Joint piece between a flat two-plate link and a thumb cuff. It turns on the link's pin and lets the cuff tilt about a second axis that crosses the pin at right angles. Distances run from that crossing, along the tilt axis.
- Link: 6 mm pin in a plain bush 6 × 8 × 4, between plates 4.1 mm apart. The plates' round ends reach 6.5 mm from the pin's axis.
- Cuff: flanged bush of 4 mm bore, from 8.75 to 14.75. Behind it, a pocket 8 mm wide ends at 16.8. The piece must not pull out.
- One link carries a 2 mm pin across its gap, 6.3 mm from the pivot. This piece must stop it when the link leans 3° from the tilt axis toward the hand, and leave it free from there to 60°.
- Up to 27 N across the tilt axis, at the pivot.
- Two in each device, 20 a year, all alike.

The shank must be round and true to the eye, so the piece is turned from 6061-T6 bar with a 13 mm ball end. The mill then flats the ball to a 3 mm eye, which leaves 0.55 mm to each plate, and the 8 mm bush seat is reamed across it.

The shank is 3.96 mm for the 4 mm bush. At its shoulder, 27 N × 8.65 mm gives 38 MPa, low for this alloy. A groove for a 3.2 mm E-clip lies behind the bush, and the end at 16.5 mm clears the pocket's floor by 0.3 mm.

The stop is a track 3 mm wide cut into the eye's rim. The pin meets its end at 3° and runs free the other way. The web between track and bush seat is 1 mm. The track is cut in every piece, so one part serves both sides, though only one link has the pin.

The model, in OpenSCAD:

```openscad
/*
Yoke. Origin: where the two axes cross; z along the shank, away from the link, x toward the hand, y along the link's pin.
*/

$fn = 96;
eps = 0.01;

SPAN_EF = 60;
LEAN_STOP = 3;  // of the link with the stop pin, from the tilt axis toward the hand
RUN = 0.04;  // off a shaft that runs
LEAD_IN = 0.3;
END_PLAY = 0.1;  // at each face of a pivot in metal
BUSH_D = 8;  // polymer bushes in the eyes
CLIP_3 = [3.2, 7, 0.6];
GROOVE_PLAY = 0.05;
YOKE_END = 1;
STOP_D = 2;
// the stop pin's distance from the pivot; it runs in a track that is centred on the eye's rim, between the plates
STOP_AT = 6.3;
TRACK_W = 3;
LEAN_FREE = 70;
PLATE_T = 3;
LINK_W = 13;
FLANGED_4 = [4, 5.5, 6, 9.5, 0.75];
CUFF_W = 41;
YOKE_NECK_D = 8;
YOKE_SHOULDER = SPAN_EF / 2 - CUFF_W / 2 - FLANGED_4[4] - END_PLAY;  // from the eye's middle
YOKE_CLIP = YOKE_SHOULDER + FLANGED_4[2] + 2 * END_PLAY;
YOKE_L = YOKE_CLIP + CLIP_3[2] + GROOVE_PLAY + YOKE_END;
YOKE_COLLAR = 1.5;

function polar(length, degrees) = length * [cos(degrees), sin(degrees)];

// The points of an arc, without its last one.
function arc(radius, start, end, middle = [0, 0]) =
    let (steps = ceil($fn * abs(end - start) / 360))
    [for (i = [0 : steps - 1]) middle + polar(radius, start + (end - start) * i / steps)];

// The angle at a between two links that reach from a to b over the given span.
function elbow(span, first, second) =
    acos((pow(first, 2) + pow(span, 2) - pow(second, 2)) / (2 * first * span));

// The angles of a track's two round ends. The stop pin meets the first when its own middle stands at the angle stop.
function track_ends(stop, free) =
    let (short = elbow(STOP_AT, LINK_W / 2, (TRACK_W - STOP_D) / 2))
    [stop + sign(free - stop) * short, free];

YOKE_TRACK = track_ends(LEAN_STOP - 90, LEAN_FREE - 90);

// The four corners of a clip's groove in a shaft's profile.
function groove(radius, clip, start) =
    let (end = start + clip[2] + GROOVE_PLAY)
    [[radius, start], [clip[0] / 2, start], [clip[0] / 2, end], [radius, end]];

YOKE_SHANK_R = (FLANGED_4[0] - RUN) / 2;
YOKE_NECK = sqrt(pow(LINK_W, 2) - pow(YOKE_NECK_D, 2)) / 2;  // where the neck meets the eye

// A through bore with a lead-in at both mouths.
module seat(d, depth) {
    mouth = d / 2 + LEAD_IN + eps;
    rotate_extrude()
        polygon([
            [0, -depth - eps],
            [mouth, -depth - eps],
            [d / 2, -depth + LEAD_IN],
            [d / 2, -LEAD_IN],
            [mouth, eps],
            [0, eps]
        ]);
}

module track(ends) {
    r = LINK_W / 2;
    w = TRACK_W / 2;
    polygon(concat(
        arc(r + w, ends[0], ends[1]),
        arc(w, ends[1], ends[1] + 180, polar(r, ends[1])),
        arc(r - w, ends[1], ends[0]),
        arc(w, ends[0] + 180, ends[0] + 360, polar(r, ends[0]))
    ));
}

module turned() {
    rotate_extrude()
        polygon(concat(
            arc(LINK_W / 2, -90, atan2(YOKE_NECK, YOKE_NECK_D / 2)),
            [
                [YOKE_NECK_D / 2, YOKE_NECK],
                [YOKE_NECK_D / 2, YOKE_SHOULDER],
                [YOKE_SHANK_R, YOKE_SHOULDER]
            ],
            groove(YOKE_SHANK_R, CLIP_3, YOKE_CLIP),
            [
                [YOKE_SHANK_R, YOKE_L - LEAD_IN],
                [YOKE_SHANK_R - LEAD_IN, YOKE_L],
                [0, YOKE_L]
            ]
        ));
}

module yoke() {
    difference() {
        turned();
        for (side = [0, 180])
            rotate(side)
                translate([-LINK_W, PLATE_T / 2, -LINK_W])
                    cube([2 * LINK_W, LINK_W, LINK_W + YOKE_SHOULDER - YOKE_COLLAR]);
        rotate([90, 0, 0])
            linear_extrude(2 * PLATE_T, center = true)
                track(YOKE_TRACK);
        translate([0, PLATE_T / 2, 0])
            rotate([-90, 0, 0])
                seat(BUSH_D, PLATE_T);
    }
}

yoke();
```
